- Ends the stroke of a spring strut softly when an AGV's wheel hits a bump.
- Lower neighbour: a 9.92 mm rod rising from a flat shoulder 20 mm across. The part must stay on the rod without help.
- Upper neighbour: a steel tube end, 17 mm outside and 10 mm bore, sliding down the rod. It starts 26 mm above the shoulder and should be met after 18 mm.
- Around it: a coil spring, 21 mm inside.
- Peak driving uses about 15.5 mm of stroke, so only knocks arrive here, on top of the 3.3 kN in the spring.
- 800 a year; dust, perhaps traces of oil.

From 26 mm of room less 18 mm of free stroke, the height is 8 mm. A plain ring does the job, so it is cut from extruded polyurethane tube of 90 Shore A and needs no mould.

The bore is 9.5 mm. Stretched over the 9.92 mm rod, it grips and stays down on the shoulder. The outside of 17 mm matches the steel tube and leaves 2 mm all round to the spring, where the ring can bulge when squeezed.

After its edges are broken, the tube's end presses on about 113 mm². Each kilonewton of a knock is then about 9 MPa. TPU takes such short squeezes and springs back, and it resists wear and oil.

The part in CadQuery (millimetres):

```python
"""Buffer. Grips the plunger's rod, and takes the sleeve's end before the coils close"""

import cadquery as cq

BUFFER_D, BUFFER_BORE, BUFFER_H = 17, 9.5, 8

buffer = cq.Workplane("XY").circle(BUFFER_D / 2).circle(BUFFER_BORE / 2).extrude(BUFFER_H)

result = buffer
```
